A prosthetic thumb swings by hand between two positions 58° apart, and this part carries it. It turns on a 5 mm dowel, the datum, in a gap of the palm's frame 18.4 mm high whose wall stands 6.2 mm from the dowel's axis; the frame must also stop it at both ends, with the thumb 28° and 86° round from square to that wall: first on the wall itself, then on the frame's palm side, 4.8 mm from the axis. From that wall three sprung 3 mm balls press with 14 N each, at −4.4, −0.4 and +3.6 mm from mid-height, and have to hold each position against 0.11 N m. The thumb's housing, 15 mm wide with a head of 9.5 mm radius, bends on an axle 18 mm from the dowel, square to it and at mid-height. That axle must not turn: a disc at each end, 14 mm across with six lobes 3 mm wide and 12.8 across, its outer face 10.05 mm from the middle, holds it here against 1.5 N m, or 4.4 when forced. 150 a year, greased.

Steel balls rolling on one side and a torque of 4.4 N m in thin cheeks on the other ask for a strong steel that can be hardened. I mill the bracket from stainless 420 and induction-harden only the barrel's ball track.

- **Barrel:** 6 mm in radius, so 0.2 mm from the frame's wall, and 18 mm high, with a 5.05 mm bore for the dowel.
- **Detents:** three 90° countersinks, 2.5 mm across, for each position. The balls press on 45° flanks about 6.9 mm from the axis: 3 × 14 × 6.9 = 0.29 N m, over twice what is asked. Small pilot holes lie beneath.
- **Fork:** cheeks 15.5 mm apart and 2.3 mm thick. Its floor lies 10.8 mm from the thumb's axle, so the head turns freely. The tips flare slightly to lead the housing in.
- **Disc seats:** six-lobed windows with 0.015 mm of play, so the thumb doesn't rattle.
- **Stops:** two flats beside the barrel meet the frame at the ends of the swing. The one for the palm side has a fillet of only 1 mm at its root, which ends 5.9 mm from the axis, short of the frame's edge at 6.2. A fillet of 1.6 mm would run to 6.9 and strike that edge about 1° early.

The part in build123d (millimetres):

```python
"""Thumb bracket. The barrel is hardened where the balls run."""

import math
from build123d import *

CHASSIS_X = -18.8
INSIDE_R = 2.1
DISC_D = 14
DISC_Y = 10.05
DISC_T = 1
STAR_D = 12.8
LOBE_W = 3
LOBE_ROOT = 1.15
CHEEK_IN = 7.75
SWIVEL = (-14, 18, 24.2)
SWIVEL_D = 5
LATERAL = 28
THUMB_R = 18
THUMB_OPEN = 15
OPPOSED = 86  # the thumb's pad stands midway between those of index and middle finger
BARREL_BORE = SWIVEL_D + 0.05
DISC_ROOM = DISC_D + 0.3
BARREL_R, BARREL_PLAY, FORK_H, FORK_FLOOR, FORK_FLARE, STOP_NOSE, THUMB_DOG = 6, 0.2, 18, 7.2, 0.6, 7, 25
DETENT_D = 2.5
DETENT_PILOT = 1
DETENT_DEPTH = 1.3
DETENTS_Z = (19.8, 23.8, 27.8)
LEAD_IN = 0.3  # chamfer at the mouth of a bore


def turned(point, angle):
    c, s = math.cos(math.radians(angle)), math.sin(math.radians(angle))
    return (point[0] * c - point[1] * s, point[0] * s + point[1] * c)


def facing(point, way):
    """A place whose z axis points that way."""
    return Plane(Vector(point), z_dir=Vector(way)).location


ACROSS = Rot(-90, 0, 0)
THUMB_IN_BRACKET = Pos(THUMB_R, 0, 0) * Rot(0, THUMB_OPEN, 0)
THUMB_AXLE = Rot(180, 0, 0) * Rot(0, -THUMB_DOG, 0) * ACROSS


def rod(d, z0, z1, at=Location()):
    return at * Solid.make_cylinder(d / 2, z1 - z0, Plane((0, 0, z0)))


def lead_in(d, at, size=LEAD_IN):
    """The chamfer of a bore whose mouth lies at that place and looks along its z."""
    return at * Solid.make_cone(d / 2 - 0.1, d / 2 + size, size + 0.1, Plane((0, 0, -size - 0.1)))


def star(play=0):
    """The disc's six lobes, which carry the torque into the cheek."""
    with BuildSketch() as lobes:
        for angle in (0, 60, 120):
            SlotOverall(STAR_D + 2 * play, LOBE_W + 2 * play, rotation=angle)
        fillet([v for v in lobes.vertices() if abs(math.hypot(v.X, v.Y) - LOBE_W - 2 * play) < 0.01], LOBE_ROOT - play)
    return lobes.sketch


def disc_seats(axle, play):
    """Windows and recesses for the two discs of an axle."""
    with BuildPart() as seats:
        for side in (Location(), Rot(180, 0, 0)):
            extrude(side * Pos(0, 0, DISC_Y) * star(play), amount=CHEEK_IN - 2 - DISC_Y)
            add(rod(DISC_ROOM, DISC_Y - DISC_T, DISC_Y + 1, side))
    return axle * seats.part


def bracket_outline():
    """Seen along the swivel: barrel, fork, and the two faces that stop on the palm's frame."""
    lateral, reach = (lambda *p: turned(p, -LATERAL)), BARREL_R + BARREL_PLAY
    deep, end = SWIVEL[0] - CHASSIS_X, THUMB_R + FORK_H / 2
    heel = lambda y: (deep / math.sin(math.radians(OPPOSED)) - y / math.tan(math.radians(OPPOSED)), y)
    with BuildSketch() as outline:
        Circle(BARREL_R)
        Polygon(heel(DISC_Y), heel(0), (0, 0), lateral(-reach, -3), lateral(-reach, -STOP_NOSE), lateral(2 - reach, -STOP_NOSE), (FORK_FLOOR - 3, -DISC_Y), (end, -DISC_Y), (end, DISC_Y), align=None)
        # Small enough to end short of the frame's edge, so that the flat seats
        fillet([v for v in outline.vertices() if 3 < v.Y < 5.5 and v.X > 0], 1)
        with Locations((FORK_FLOOR + end, 0)):
            RectangleRounded(2 * end, 2 * CHEEK_IN, INSIDE_R, mode=Mode.SUBTRACT)
        chamfer([v for v in outline.vertices().group_by(Axis.X)[-1] if abs(v.Y) < CHEEK_IN + 0.1], FORK_FLARE)
    return outline.sketch


def detent_places():
    return [Pos(0, 0, z - SWIVEL[2]) * Rot(0, 0, 180 - angle) * facing((BARREL_R, 0, 0), (1, 0, 0)) for angle in (LATERAL, OPPOSED) for z in DETENTS_Z]


with BuildPart() as part:
    extrude(bracket_outline(), amount=FORK_H / 2, both=True)
    with BuildSketch(Plane.XZ):
        SlotCenterToCenter(2 * THUMB_R, FORK_H + 0.02)
    extrude(amount=20, both=True, mode=Mode.INTERSECT)
    Hole(BARREL_BORE / 2)
    add(disc_seats(THUMB_IN_BRACKET * THUMB_AXLE, 0.015), mode=Mode.SUBTRACT)
    add([lead_in(BARREL_BORE, side * Pos(0, 0, FORK_H / 2)) for side in (Location(), Rot(180, 0, 0))], mode=Mode.SUBTRACT)
    for place in detent_places():
        add([lead_in(DETENT_PILOT, place, (DETENT_D - DETENT_PILOT) / 2), rod(DETENT_PILOT, -DETENT_DEPTH, 0, place)], mode=Mode.SUBTRACT)

result = part.part
```
